- Lets an M10 bolt be tightened through a hollow steel tube without crushing it.
- The tube is 60 x 60 with 4 mm walls, and carries a magnetron housing on its top face. It may be drilled right through, and is welded and painted with its frame.
- Datum: the tube's top face. The bolt stands upright on the tube's centre line. Its nut bears on the underside, 60 below.
- Clamp force: 25 kN.
- Wet, warm air, and vibration from a machine that creeps over soil.
- Six in each machine, 24 a year.

Tightened on the bare tube, the bolt would bow its 4 mm walls inward and then work loose as they settled. A sleeve between head and nut carries the clamp force instead.

It must be exactly as long as the tube is high, so I saw it to 60 and weld it flush at both faces. The bore is 11, the usual clearance for M10. With an outside diameter of 20 the wall is 4.5 and the section 219 mm², so 25 kN gives 114 MPa, half of what mild steel bears. The 20 mm hole that it needs still leaves 20 mm of the tube's face on either side.

Plain round tube, sawn and deburred, is all it takes. A turned piece would do no more.

The model, in CadQuery:

```python
"""Stool sleeve. Its lower end, at the tube's underside, is on z = 0; the tube's top face is at z = 60."""

import cadquery as cq

CLEAR = {3: 3.4, 4: 4.5, 5: 5.5, 6: 6.6, 8: 9, 10: 11, 12: 13.5, 16: 17.5, 20: 21}  # clearance holes
STOOL_TUBE = (60, 60, 4)
SLEEVE = {8: 16, 10: 20}  # welded in wherever an M8 or M10 passes through a tube


def pipe(d, wall, length):
    """A sawn round tube along Z from 0."""
    return cq.Workplane("XY").circle(d / 2).circle(d / 2 - wall).extrude(length)


size = 10
length = STOOL_TUBE[1]

result = pipe(SLEEVE[size], (SLEEVE[size] - CLEAR[size]) / 2, length)
```
